Two bars tie a rotor's plates together beside the cassette, one on each side. They also back the cassette's rear end, should it spread or enter askew. Measure in mm from the spin axis, and lengthwise from the rear plate.

- The plates' inner faces are 197 apart. Each has a round-ended pocket, 11.3 x 6.1 and 3.3 deep, centred at radius 127.5 on a line 14.5° below the horizontal. The pocket's long side lies along that line.
- At this height the cassette's first 10 of length are 190 wide. A stop should stand about 2 off each side there.
- Farther on, its wall is open between heights -14 and -42, and the wafers show. They are 200 across, centred 10 below the axis, and begin 24.5 from the rear plate. Keep 4 clear of them.
- The front plate's opening has a radius of 119 at this place.
- 2,000 rpm, deionised water, 90 °C.
- 300 a year.

The bar must come close to the cassette at its rear end and keep away from the wafers just in front of that. So its inner edge slopes: it starts at radius 101, 2.0 mm off the cassette, and reaches 118 at 76 mm from the rear plate. Carried on straight at 101, it would cut 1.3 mm into the wafers' circle. With the slope it clears the first wafer by 4.2 mm, and a cassette that comes in askew glides along it.

I cut the outline by laser from 6 mm 316L, which stands the water. Tenons, 6 mm wide and 3 mm long, set the bar in both plates for welding.

It stands on edge, 19 mm deep at its slim front end. At 2,000 rpm its own 0.17 kg pulls outward with 0.17 x 0.125 x 209² = 930 N and bends that end by 930 x 197 / 12 / (6 x 19² / 6) = 42 MPa. Three slots of 46 x 7 mm save 45 g, or 250 N of that pull. They also weaken the bar: beside the front slot stand two strips of 6 x 6 mm, which share 930 x (1/2 - 38.5 / 197) = 283 N of shear at its middle and bend by 283 / 2 x 23 / (6 x 6² / 6) = 90 MPa. That is the bar's highest stress, and 316L bears it: at 90 °C it yields at about 165 MPa.

CAD program (OpenSCAD, mm):

```openscad
// Side support. x runs outward from radius 119, the edge of the front plate's opening, and y forward from the rear plate; the ramp centres the cassette's rear end.

$fn = 96;

ROTOR_T = 8;
ROTOR_FRONT = -85;
ROTOR_FLOOR = -290;
ROTOR_SPAN = ROTOR_FRONT - ROTOR_T - ROTOR_FLOOR;
SUPPORT_T = 6;
SUPPORT_MID = 8.5;
TENON_W = 6;
TENON_LONG = 3;

SLOT_LONG = 46;
SLOT_W = 7;
SLOT_PITCH = 60;

// At both ends of a bar that runs along y.
module tenons(x) {
    translate([x - TENON_W / 2, -TENON_LONG])
        square([TENON_W, ROTOR_SPAN + 2 * TENON_LONG]);
}

// A slot along y, centred, with round ends.
module slot(long, width) {
    hull()
        for (side = [-1, 1])
            translate([0, side * (long - width) / 2])
                circle(d = width);
}

linear_extrude(height = SUPPORT_T, center = true)
    difference() {
        union() {
            polygon([[-18, 0], [18, 0], [18, ROTOR_SPAN], [-1, ROTOR_SPAN], [-1, 76]]);
            tenons(SUPPORT_MID);
        }
        for (i = [-1:1])
            translate([SUPPORT_MID, ROTOR_SPAN / 2 + i * SLOT_PITCH])
                slot(SLOT_LONG, SLOT_W);
    }
```
